Job: guide a lock's moving steel ring straight along a shaft, without oil and without tilting. It makes a 0.8 mm stroke outward in a few milliseconds, pushed by up to 2.7 N of springs.

Heights from the shaft's mounting face: the steel ring is 2.2 mm thick, its outer face is at 18.7 mm when drawn back, and it has a 15.89 mm hole. The fixed magnet body guides you in a 16.0 mm bore from 9.7 to 16.35 mm. Parts 14 mm across turn inside you with the shaft. A bearing ends at 8.5 mm, and you must not touch it.

The sleeve moves with the ring and must not lead magnetic flux from the body into it. Make 100 a year, for dry rooms at 5 to 40 °C.

Phosphor bronze slides dry on steel and is not magnetic, so the flux has to cross the working gap. The sleeve is a plain turned tube, bored in the same chucking so that inside and outside run true.

The outside is 15.95 mm. That gives 0.05 mm of play in the magnet's bore and 0.06 mm of press in the ring's hole, so one diameter does both jobs. The 14.4 mm bore clears the turning parts by 0.2 mm all round and leaves a wall just under 0.8 mm.

It runs from 8.8 to 18.7 mm. Drawn back, it stays 0.3 mm off the bearing. Pushed out, its inner end stands at 9.6 mm, so it still reaches through the whole guide bore. Both ends have a slim lead, 0.15 mm deep over 0.3 mm, for pressing in and sliding.

The part in CadQuery (millimetres):

```python
"""Armature sleeve."""

import cadquery as cq

EDGE = 0.3  # edge break and lead-in
SHELL_TOP = 16.5
ARMATURE_T = 2.2
ARMATURE_TOP = SHELL_TOP + ARMATURE_T
GUIDE_D = 15.95
GUIDE_BORE = 14.4
GUIDE_Z = 8.8

r, bore, lead = GUIDE_D / 2, GUIDE_BORE / 2, EDGE / 2
sleeve = (
    cq.Workplane("XZ")
    .polyline(
        [
            (bore, GUIDE_Z),
            (r - lead, GUIDE_Z),
            (r, GUIDE_Z + EDGE),
            (r, ARMATURE_TOP - EDGE),
            (r - lead, ARMATURE_TOP),
            (bore, ARMATURE_TOP),
        ]
    )
    .close()
    .revolve(360, (0, 0, 0), (0, 1, 0))
)

result = sleeve
```
